- The scrubbing surface of a pool robot's brush: it loosens dirt and throws it back toward the intake at 150 rpm.
- Covers a roller whose axis is 48.7 mm above the floor.
- The roller is 58.6 mm in diameter at its inner end, narrows by 0.5° a side, and leaves 131.5 mm between two flanges 67 mm across.
- It has ten buttons, 3.4 mm in diameter, in two rows along it, 15° either side of one line. All stand parallel to the roller's radius through that line, so each leans 15° toward it. From the inner flange they stand at 10, 38, 66, 94 and 122 mm.
- The owner renews the surface by hand, with the roller still in the robot.
- Tile, liner and rough plaster; chlorinated or salt water.
- 40,000 a year.

A closed sleeve could only go on over the roller's end, and the roller stays in place. So this is a mat with one slit along it, wrapped round and buttoned on both sides of the slit.

It is TPE, moulded curled so that it lies close without being forced. Its bore is 1.5 mm smaller in radius than the roller, and the holes are 3.1 mm on 3.4 mm buttons. The stretch keeps the mat tight.

Twenty-four straight blades stand 17 mm high. At their ends they taper from about 1.8 mm at the root to 0.9 at the tip; mid-length they are 0.7 thicker, which is the draft from the mould's parting. The moulded radius is 48.6 mm. On the roller it grows to about 50, so the tips reach the floor and wipe it.

The part in CadQuery (millimetres):

```python
"""Brush skin. A bladed mat, wrapped round the roller and buttoned along its seam: the owner changes it in place.

z is the roller's axis, with the inner flange's face at z = 6; the seam faces +x.
In roller_radius, in the list of buttons and in the mat's own lines, x is a station along z."""

import math
import cadquery as cq

SIDES = (-1, 1)
HUB_X = 151.5
BRUSH_R = 48.6
BLADES = 24
SKIN_R = 31.6
ROLLER_R = 29.3
ROLLER_IN = 3.5
ROLLER_OUT = 137.5
SKIN_SEAM, SKIN_BUTTONS, SKIN_BUTTON_D, BLADE_DRAFT = 1.2, range(16, 130, 28), 3.4, 0.3
SKIN_STRETCH = 1.5


def tan(degrees):
    return math.tan(math.radians(degrees))


def polar(r, degrees):
    return r * math.cos(math.radians(degrees)), r * math.sin(math.radians(degrees))


def turned(*points):
    """A section (r, z) turned about the z axis."""
    return cq.Workplane("XZ").polyline(points).close().revolve(360, (0, 0, 0), (0, 1, 0))


def roller_radius(x):
    return ROLLER_R - (x - ROLLER_IN) * tan(0.5)


def skin_buttons():
    """A row of places on each side of the mat's seam. The buttons stand toward +x, so they lean toward the seam and hook the stretched mat."""
    return [(*polar(roller_radius(x), s * 360 / BLADES), x) for s in SIDES for x in SKIN_BUTTONS]


x0, x1 = ROLLER_IN + 2.5, ROLLER_OUT
middle, wires = (x0 + x1) / 2, []
for x in (x0, middle, x1):  # moulded curled, not flat, with draft from its middle
    more = (middle - x0 - abs(x - middle)) * tan(BLADE_DRAFT)
    corners = [
        (SKIN_R - 1.5, -0.95 - more, x),
        (BRUSH_R + 2, -0.4 - more, x),
        (BRUSH_R + 2, 0.4 + more, x),
        (SKIN_R - 1.5, 0.95 + more, x),
    ]
    wires.append(cq.Wire.makePolygon([cq.Vector(*p) for p in corners], close=True))
blade = cq.Solid.makeLoft(wires, True)
blades = (
    cq.Workplane("XY")
    .polarArray(0, 180 / BLADES, 360, BLADES)
    .eachpoint(lambda place: blade.moved(place))
)

skin = turned((0, x0), (SKIN_R - 0.6, x0), (SKIN_R, middle), (SKIN_R - 0.6, x1), (0, x1)).union(blades)
skin = skin.intersect(
    turned(
        (roller_radius(x0) - SKIN_STRETCH, x0),
        (SKIN_R + 1, x0),
        (BRUSH_R - 0.5, x0 + 2),
        (BRUSH_R, middle),
        (BRUSH_R - 0.5, x1 - 1),
        (SKIN_R + 1, x1),
        (roller_radius(x1) - SKIN_STRETCH, x1),
    )
)
skin = skin.cut(cq.Workplane("XY").box(SKIN_R + 1, SKIN_SEAM, HUB_X, centered=(False, True, False)))
for px, py, pz in skin_buttons():
    skin = skin.cut(cq.Workplane("YZ", origin=(px - 3, py, pz)).circle((SKIN_BUTTON_D - 0.3) / 2).extrude(7))

result = skin
```
